Two pawls stop a ratchet from running back in a strap tensioner, and both turn on this pin. Positions are in mm along its axis from the ratchet's middle plane.

A side plate at −17 to −13 and a cheek at 13 to 20 carry the pin, both bored 8 mm. The cheek has a counterbore of 11 mm diameter from 18.5 to 20. The pawls fill the space between, each 12.5 mm wide with an 8.2 mm bore. Either one may take the whole load: 4.1 kN, centred 3 mm from the middle plane.

Just beyond the cheek, at 21.5, is the fixed base, past which the cheek swings. The side plate's outer face is open. The pin is fitted from the cheek's inner side, at 20, before the head joins the base. Yearly need: 3,000.

Bending decides this pin. With supports about 31 mm apart and 4.1 kN acting 12 mm from one of them, the moment is 4.1 × 12 × 18.75 / 30.75 = 30 Nm. On a 7.96 mm shank that makes about 600 MPa, too much for mild steel. I use 42CrMo4, turned, hardened and ground, which also resists the pawls' rubbing.

The base leaves only 1.5 mm beside the cheek, so no clip can go there. That end gets a head instead, 10.5 mm across and 1.5 mm thick, which lies flush in the counterbore. Once the head unit is on the base, the pin cannot back out that way either.

At the open end, a groove 6 mm in diameter takes an E-clip, 0.6 mm outside the side plate. The groove is beyond the support, where there is no bending. A 0.5 mm chamfer on that end leads the pin through pawls and plate.

The part in FreeCAD (millimetres):

```python
"""Holding pin."""

import FreeCAD as App
import Part
from FreeCAD import Vector

PIN_D = 8
RUNNING = 0.04
EDGE = 0.5
PLATE_Y = (-17, -13)
NEAR_CHEEK_Y = (13, 20)
SMALL_CLIP = (6, 12, 0.7)
CLIP_PLAY = 0.6
GROOVE_PLAY = 0.05
PIN_END = -19.7
PIN_HEAD_D = 10.5
PIN_HEAD_Y = (18.5, NEAR_CHEEK_Y[1])


def width(span):
    return span[1] - span[0]


def near_groove(clip):
    return PLATE_Y[0] - CLIP_PLAY - clip[2] - GROOVE_PLAY, PLATE_Y[0] - CLIP_PLAY


def edges_at(shape, z):
    return [e for e in shape.Edges if all(abs(v.Z - z) < 1e-6 for v in e.Vertexes)]


PIN_GROOVE = near_groove(SMALL_CLIP)

shank = Part.makeCylinder((PIN_D - RUNNING) / 2, PIN_HEAD_Y[0] - PIN_END, Vector(0, 0, PIN_END))
shank = shank.makeChamfer(EDGE, edges_at(shank, PIN_END))

head = Part.makeCylinder(PIN_HEAD_D / 2, width(PIN_HEAD_Y), Vector(0, 0, PIN_HEAD_Y[0]))
head = head.makeChamfer(EDGE, edges_at(head, PIN_HEAD_Y[1]))

groove_base = Vector(0, 0, PIN_GROOVE[0])
groove = Part.makeCylinder(PIN_D, width(PIN_GROOVE), groove_base).cut(
    Part.makeCylinder(SMALL_CLIP[0] / 2, width(PIN_GROOVE), groove_base)
)

result = shank.fuse(head).cut(groove)
Part.show(result)
```
